A vacuum capacitor is pumped out through this part once, then closed for life. Heights are from the end plate's outer face.

- It passes through the plate, 15 mm thick there, in a 6.1 mm hole 47 mm off the axis. The joint is made in a furnace with flowing filler, which must not block the mouth.
- A terminal ring of 106 mm bore, 20 mm high, surrounds it. A cover stands inside, 78 mm across at its foot and 71 mm above 6 mm. Three lugs on the foot, 12 mm wide and 6 mm high, reach 49 mm from the axis; the hole is 21° round from the middle of one.
- The closing tool needs the end at least 10 mm above the ring.
- Once closed, nothing may stand above the ring, because a strap is bolted there.
- The closure must hold 0.000001 mbar against the atmosphere with no valve or seal to age.
- A 450 °C bake comes before closing.
- 1,000 a year.

Soft oxygen-free copper welds to itself when it is squeezed hard enough, so the tube can be its own valve. It is plain 6 by 1 mm tube, sawn to about 100 mm. About 53 mm of it stays; the rest leads to the pump and comes away at the pinch.

It reaches 20 mm below the plate's outer face. Its mouth therefore stands 5 mm clear of the plate's inner side, where filler can't run into it. Upright, the end is 12.6 mm above the terminal ring, which gives the jaws room. Hard and rounded, they squeeze the tube until it parts. The last 2 mm, 8.9 mm wide, runs out from 2 mm thick to an edge 0.1 mm thick, with a 6 mm taper behind. Flattened only to 2 mm, the closure would leak: 2 mm is just the two 1 mm walls laid together, and copper welds cold only when it is squeezed far thinner. A glued rubber cap then guards the edge.

The tube is then bent through 90° over a former, starting 2 mm above the plate, on a centreline radius of 8 mm. Its axis ends up 10 mm above the plate, halfway up the ring. It lies along the space between cover and ring, clear of both, and points away from the nearest lug.

The part in build123d (millimetres):

```python
"""Exhaust tube. Pinched off upright, 12.6 above the terminal ring, where the jaws have room, and then laid over inside the ring."""

from math import pi
from build123d import *

BOSS_T = 15
TUBE_D, TUBE_T, TUBE_RISE, TUBE_R, TUBE_BEND, TUBE_RUN, TAPER_H, PINCH_H = 6, 1, 2, 8, 90, 10, 6, 2
TUBE_SEAT = BOSS_T + 5  # its mouth stands clear of the braze
TUBE_BORE = TUBE_D - 2 * TUBE_T
PINCH_W = pi * (TUBE_D - TUBE_T) / 2 + TUBE_T
PINCH_EDGE = 0.1  # squeezed until the tube parts, so that the copper welds
ON_BASE = (Align.CENTER, Align.CENTER, Align.MIN)
PAST_BEND = Pos(TUBE_R, 0, TUBE_RISE) * Rot(0, TUBE_BEND, 0) * Pos(-TUBE_R, 0, 0)


def tube(bore, d, height):
    with BuildPart() as piece:
        Cylinder(d / 2, height, align=ON_BASE)
        Hole(bore / 2)
    return piece.part


neck, flat = (Plane(PAST_BEND).offset(run) for run in (TUBE_RUN, TUBE_RUN + TAPER_H))
with BuildPart() as piece:
    with BuildSketch(neck):
        Circle(TUBE_D / 2)
    with BuildSketch(flat):
        Ellipse(PINCH_W / 2, TUBE_T)
    loft()
    with BuildSketch(flat):
        Ellipse(PINCH_W / 2, TUBE_T)
    with BuildSketch(flat.offset(PINCH_H)):
        Ellipse(PINCH_W / 2, PINCH_EDGE / 2)
    loft()
    with BuildSketch(neck):
        Circle(TUBE_BORE / 2)
    with BuildSketch(flat):
        Ellipse(PINCH_W / 2 - TUBE_T, TUBE_T / 10)
    loft(mode=Mode.SUBTRACT)
    add(PAST_BEND * tube(TUBE_BORE, TUBE_D, TUBE_RUN))
    with BuildSketch(Plane.XY.offset(TUBE_RISE)) as wall:
        Circle(TUBE_D / 2)
        Circle(TUBE_BORE / 2, mode=Mode.SUBTRACT)
    revolve(axis=Axis((TUBE_R, 0, TUBE_RISE), (0, 1, 0)), revolution_arc=TUBE_BEND)
    extrude(wall.sketch, -TUBE_RISE - TUBE_SEAT)

result = piece.part
```
